This is the front panel of a 1U cable manager. It carries five cable rings and four rubber grommets across a 19-inch rack. Positions are from the middle of its front face, x along the rack and y downward.

- Rack: at most 482.6 x 43.65 mm; M5 screws at 465.1 x 31.75 mm; whatever lies behind the rails' front faces passes a 450 mm opening.
- Rings at x = 0, ±100 and ±200: each has a 4.2 mm screw from behind on the centreline, and two 3.9 mm pins at ±8.4 mm in x and +12 in y. Their feet are 39 mm long in x and need a flat face at least out to y = ±17.
- Grommets at x = ±50 and ±150: front rim 38 mm across, neck 29.9 mm, groove 1.8 mm wide, rear lip 32.5 mm across.
- Each ring brings 10 N toward +y, 45 mm ahead of the face.
- A 30 N push at the middle bows it by less than 1 mm.
- Hands hold it by its ends. Dry indoor air.
- 20,000 a year.

The grommets' 1.8 mm groove sets the sheet: 1.5 mm DC01 steel, with 0.3 mm left for powder coat and scatter. A flat plate of it would bow about 24 mm under the 30 N push. Folding both long edges back, 10 mm deep overall, brings that to about 0.5 mm. The section stays open, so its twist under the rings needs a test.

The folds are 440 mm long, to pass the rack opening. A 1.6 mm relief at each fold end keeps the bend from tearing the flat ears.

At 20,000 a year a progressive die makes all holes and folds, with the burr to the rear. Holes are 30 mm for the grommets, 4.8 for the screws and 4.2 for the pins, which leaves the pins a slight play after coating. The ears have 11 x 6.5 mm slots, for the scatter of the rails. Their rims and slots are chamfered 0.3 mm on both faces, because hands hold them there.

The part in CadQuery (millimetres):

```python
"""Panel. Origin in the middle of the front face; the folds point to -z."""

import cadquery as cq

RACK_L, RACK_W = 482.6, 43.65  # EIA-310-E, 1U
COAT_ROOM = 0.3  # for the powder on two faces and the die's scatter
PANEL_L, PANEL_W = RACK_L - COAT_ROOM, RACK_W - COAT_ROOM
SLOT_X, SLOT_Y = 465.1, 31.75  # EIA-310-E hole centres
SLOT_L, SLOT_W = 11, 6.5
SHEET, BEND_R = 1.5, 0.8
FOLD_L, FOLD_H, FOLD_R = 440, 10, 5  # passes the EIA-310-E opening of 450
EAR_W, EAR_R = 42.8, 3
EDGE_BREAK = 0.3  # on both faces of the ears, round their rims and slots
RELIEF_W, RELIEF_Y = 1.6, 18.5  # at each end of a fold
RINGS, PITCH = 5, 100
PORT_D, SCREW_HOLE_D, PIP_HOLE_D = 30, 4.8, 4.2
PIP_X = 8.4
PIP_Y = 12
PIPS = [(-PIP_X, PIP_Y), (PIP_X, PIP_Y)]
RING_PLACES = [((i - (RINGS - 1) / 2) * PITCH, 0) for i in range(RINGS)]
PORT_PLACES = [((i - (RINGS - 2) / 2) * PITCH, 0) for i in range(RINGS - 1)]

channel_inside = (
    cq.Workplane("XY", origin=(0, 0, -FOLD_H))
    .rect(FOLD_L, PANEL_W - 2 * SHEET)
    .extrude(FOLD_H - SHEET)
    .edges("|X and >Z")
    .fillet(BEND_R)
)
channel = (
    cq.Workplane("XY")
    .rect(FOLD_L, PANEL_W)
    .extrude(-FOLD_H)
    .edges("|X and >Z")
    .fillet(BEND_R + SHEET)
    .cut(channel_inside)
    .edges("|Y and <Z")
    .fillet(FOLD_R)
)

ears = (
    cq.Workplane("XY")
    .rect(PANEL_L, EAR_W)
    .extrude(-SHEET)
    .edges("|Z")
    .fillet(EAR_R)
    .cut(cq.Workplane("XY").rect(FOLD_L, EAR_W).extrude(-SHEET))
)

# slots, reliefs and holes
panel = (
    channel.union(ears)
    .rarray(SLOT_X, SLOT_Y, 2, 2)
    .slot2D(SLOT_L, SLOT_W)
    .cutBlind(-SHEET)
    .rarray(FOLD_L + RELIEF_W, PANEL_W, 2, 2)
    .slot2D(PANEL_W - 2 * RELIEF_Y, RELIEF_W, 90)
    .cutBlind(-SHEET)
    .pushPoints(PORT_PLACES)
    .circle(PORT_D / 2)
    .cutBlind(-SHEET)
    .pushPoints(RING_PLACES)
    .circle(SCREW_HOLE_D / 2)
    .cutBlind(-SHEET)
    .pushPoints([(x + px, y + py) for x, y in RING_PLACES for px, py in PIPS])
    .circle(PIP_HOLE_D / 2)
    .cutBlind(-SHEET)
)

result = (
    panel.edges("not |Z")
    .filter(lambda e: abs(e.Center().x) > FOLD_L / 2 + 2 * RELIEF_W)
    .chamfer(EDGE_BREAK)
)
```
